One section of a diffusion pump's jet stack. It roofs the ring nozzle below it, leads vapour upward, and forms the inner side of the nozzle above. Heights are from the top face of the base below.
- Base: 227 mm outside radius, top corner rounded to 8 mm. Eight M5 spacers stand 6 mm out of it at radius 209, the first at 22.5°.
- Lower nozzle: 2.5 mm throat, blowing down and outward. The pump's wall is at radius 270; leave about 23 mm for the gas.
- Hood above: flat underside at 196 mm, with eight 6 mm holes at radius 175, at the same angles. It rests on spacers 8 mm long overall, with 7.1 mm shanks pressed in flush from below. Its skirt starts at radius 189 and widens at 30° to the axis. Throat there: 2.5 mm.
- At most 300 N downward; 270 °C; silicone oil vapour; vacuum.
- Comes apart for washing. 60 a year.

I make hood, riser and upper nozzle lip as one spinning, so no joint between them can leak vapour or shift a throat. The diameter only grows downward, which suits a mandrel. It takes two stages in 2 mm aluminium 5052.

The hood's flat sits on the base's spacers, 6 mm up, and has eight 6 mm holes for M5 screws. From there a skirt leans out at 30° to the axis. It passes the base's rounded corner at 2.5 mm, and at the rim the passage has opened to 18 mm, so the vapour expands and speeds up. The rim's outside radius of 247 mm leaves the gas its 23 mm.

The riser is 191 mm in inside radius and ends in an inward lip at 190 mm. Eight 7.1 mm holes in the lip take the upper spacers, which stand 6 mm proud and put the next hood at 196. The lip's outer corner has an 8 mm radius, which sets that throat to 2.5 mm too. Nobody has to adjust either nozzle.

The model, in CadQuery:

```python
"""Fourth stage, drawn upside down: z = 0 is the underside of its lip, 188 mm above the base's top face, and z runs downward."""

from math import copysign, cos, radians, sin, tan
import cadquery as cq

FIT_UP = 0.4
SPUN_T, SPUN_R, SKIRT_A, SKIRT_H, THROAT, LIP_W, SPACER_IN, SPACER_L, SPACERS = 2, 6, 30, 38, 2.5, 26, 16, 8, 8
JETS = [(148, 360), (191, 565), (225, 755)]  # the wall under the second, third and fourth nozzle: inside radius, distance of its lip's underside below the pump's inlet
CHIMNEY_D = 101.6


def section(points, t, r):
    """Bent or spun sheet: it lies to the right of the line through the points."""
    near = [cq.Vector(*p) for p in points]
    sides = [(b - a).normalized().cross(cq.Vector(0, 0, 1)) for a, b in zip(near, near[1:])]
    far = [p + (a + b) * (t / (1 + a.dot(b))) for p, a, b in zip(near, sides[:1] + sides, sides + sides[-1:])]
    outline = [(p.x, p.y) for p in far + near[::-1] + far[:1]]
    s = cq.Sketch().polygon(outline)
    for p, q, a, b in zip(near[1:], far[1:], sides, sides[1:]):
        s = s.reset().vertices(cq.selectors.NearestToPointSelector(p.toTuple())).fillet(r)
        s = s.reset().vertices(cq.selectors.NearestToPointSelector(q.toTuple())).fillet(r + copysign(t, a.cross(b).z))
    return s.reset()


def spun(mandrel):
    return cq.Workplane("XZ").placeSketch(section(mandrel, SPUN_T, SPUN_R)).revolve(360, (0, 0, 0), (0, 1, 0))


def mandrel(k):
    """The inside of the stage that roofs nozzle k + 2, from its clamped face: lip, wall, cone, shoulder, skirt. And where that face lies."""
    (r, z), lean = JETS[k], radians(SKIRT_A)
    shoulder, inner = z - SPACER_L, r - LIP_W
    knee = r - SPUN_R + (SPUN_R + SPUN_T + THROAT - (SPACER_L + SPUN_R) * sin(lean)) / cos(lean)
    roof = [(inner, shoulder), (knee, shoulder), (knee + SKIRT_H * tan(lean), shoulder + SKIRT_H)]
    wall = JETS[k - 1][0] if k else CHIMNEY_D / 2 + 9
    eaves = shoulder - (inner - wall) / tan(radians(40))
    top = JETS[k - 1][1] if k else eaves
    neck = [(wall - LIP_W, top), (wall, top), (wall, eaves)] if k else [((CHIMNEY_D + FIT_UP) / 2, top), (wall, top)]
    return [(x, y - top) for x, y in neck + roof], top


SPACER_D, JET_HOLE = 7.1, 6


def drill(body, k, diameter):
    """Holes for the spacers under nozzle k + 2."""
    return body.polarArray(JETS[k][0] - SPACER_IN, 180 / SPACERS, 360, SPACERS).hole(diameter)


k = 2

profile = mandrel(k)[0]
p = spun(profile).copyWorkplane(cq.Workplane("XY", origin=(0, 0, profile[-1][1])))
p = drill(p, k, JET_HOLE)
if k:
    p = drill(p, k - 1, SPACER_D)

result = p
```
